Splashes must not enter a mower motor where its eight wires leave the rear cover, and tugs on the lead must not reach the solder joints. Taking the cover's outer face as datum, the window is 15 × 10.6 mm, with 1.2 mm corners toward the shaft and 4 mm corners away from it, through a floor 2.5 mm thick, and it narrows inward by 2.5 degrees; a circuit board lies 4.9 mm inside. Three wires of 2 mm stand about 2 mm outward of the window's centre, 3.2 mm apart, and five of 1 mm stand inward of it: three at 1.8 mm, 3.6 mm apart, and two at 3.2 mm, 4 mm apart. The case can reach 100 °C, and the yearly need is 20,000.

One soft plug can fill the window, grip the wires and hold them. EPDM stands weather and 100 °C, and moulds in one shot with all eight holes.

At the cover's outer face the body is 0.5 mm larger than the window on every side. It widens inward while the window narrows, so it is squeezed all round, and by nearly 0.7 mm a side at the ledge. It stands 1.5 mm out of the cover, with a rounded edge that helps it in.

Inside, a ledge reaches about 1.7 mm past the window at both ends and toward the shaft. It is 2.9 mm thick in a space of 2.4 mm between floor and board. Closing the cover pinches it, and the lead can then be neither pulled out nor pushed in. The holes are moulded at 1.85 and 0.85 mm, 0.15 mm thinner than the wires, so that the rubber closes on each one. Holes of the wires' own 2 and 1 mm would lack that grip.

The part in CadQuery (millimetres):

```python
"""Lead seal. Its holes are drawn as moulded, thinner than the wires."""

import math
import cadquery as cq

FRONT_CUP_L = 25
BAND_L = 12  # bare stack between the cups
REAR_CUP_L = 26
CUP_FLOOR = 2.5
INNER_DRAFT = 2.5
SHEET_T, SHEETS = 0.5, 60  # stator and rotor packs are gauged under the press, and held to their length within 0.25 by a sheet more or less
BOARD_STAND = 9.5
BOARD_T = 1.6
LEAD_R = 18.9  # where it leaves the rear cup
WINDOW_W, WINDOW_L, WINDOW_INNER_R, WINDOW_OUTER_R = 10.6, 15, 1.2, 4  # in the rear cup's floor; the lead's connector passes through it
SEAL_SQUEEZE = 0.5
SEAL_GRIP = 0.15  # the holes are so much thinner than the wires
SEAL_LEDGE = 1
SEAL_NOSE = 1.5
SEAL_EDGE_R = 1
PHASE_D, SIGNAL_D = 2, 1  # 1.3 and 0.2 mm2, insulated for 125 C
STACK_L = SHEETS * SHEET_T
BODY_L = FRONT_CUP_L + BAND_L + REAR_CUP_L
STACK_FRONT = -17
STACK_REAR = STACK_FRONT - STACK_L
BOARD_Z = STACK_REAR - BOARD_STAND - BOARD_T
SEAL_LEDGE_Z = CUP_FLOOR - SEAL_SQUEEZE  # from the rear cup's back


def tan(degrees):
    return math.tan(math.radians(degrees))


def polar(radius, degrees):
    return radius * math.cos(math.radians(degrees)), radius * math.sin(math.radians(degrees))


def lead_window(grow=0.0, ledge=0.0):
    """The lead's opening in the rear cup, its sides moved out by grow; ledge widens it at both ends and toward the shaft."""
    inner, outer, half = LEAD_R - WINDOW_W / 2 - grow - ledge, LEAD_R + WINDOW_W / 2 + grow, WINDOW_L / 2 + grow + ledge
    return (
        cq.Sketch()
        .push([((inner + outer) / 2, 0)])
        .rect(outer - inner, 2 * half)
        .reset()
        .vertices("<X")
        .fillet(WINDOW_INNER_R + grow)
        .reset()
        .vertices(">X")
        .fillet(WINDOW_OUTER_R + grow + ledge)
        .reset()
    )


WIRES = [
    ("U", PHASE_D, "black", (1.9, 3.2), polar(1.85, 66), (2, 0)),
    ("V", PHASE_D, "black", (2.2, 0), polar(1.85, 0), (3, 0)),
    ("W", PHASE_D, "black", (1.9, -3.2), polar(1.85, -66), (3, 1)),
    ("+5V", SIGNAL_D, "black", (-1.8, 3.6), polar(2.2, 120), (1, 0)),
    ("HALL_A", SIGNAL_D, "black", (-3.2, 2.0), polar(2.2, 155), (0, 0)),
    ("HALL_B", SIGNAL_D, "black", (-1.8, 0), polar(0.5, 180), (2, 1)),
    ("HALL_C", SIGNAL_D, "black", (-3.2, -2.0), polar(2.2, 205), (0, 1)),
    ("GND", SIGNAL_D, "black", (-1.8, -3.6), polar(2.2, 240), (1, 1)),
]


def lead_seal_body():
    """The outer face of the rear cover (the rear cup) is z = 0, +z points into the motor, and x = 0 is the shaft's axis. The seal is drawn unsqueezed. The ledge is pinched between board and floor, so that the lead can be neither pushed in nor pulled out."""
    grow = SEAL_SQUEEZE + SEAL_LEDGE_Z * tan(INNER_DRAFT)
    ledge = (
        cq.Workplane("XY", origin=(0, 0, SEAL_LEDGE_Z))
        .placeSketch(lead_window(grow, SEAL_LEDGE))
        .extrude(BOARD_Z + BODY_L - SEAL_LEDGE_Z, taper=INNER_DRAFT)
    )
    nose = (
        cq.Workplane("XY", origin=(0, 0, SEAL_LEDGE_Z))
        .placeSketch(lead_window(grow))
        .extrude(-SEAL_LEDGE_Z - SEAL_NOSE, taper=INNER_DRAFT)
        .faces("<Z")
        .edges()
        .fillet(SEAL_EDGE_R)
    )
    return ledge.union(nose)


holes = cq.Workplane("XY", origin=(LEAD_R, 0, -SEAL_NOSE - 1))
for _, d, _, pad, _, _ in WIRES:
    holes = holes.moveTo(*pad).circle((d - SEAL_GRIP) / 2)

result = lead_seal_body().cut(holes.extrude(BOARD_Z + BODY_L + SEAL_NOSE + 2))
```
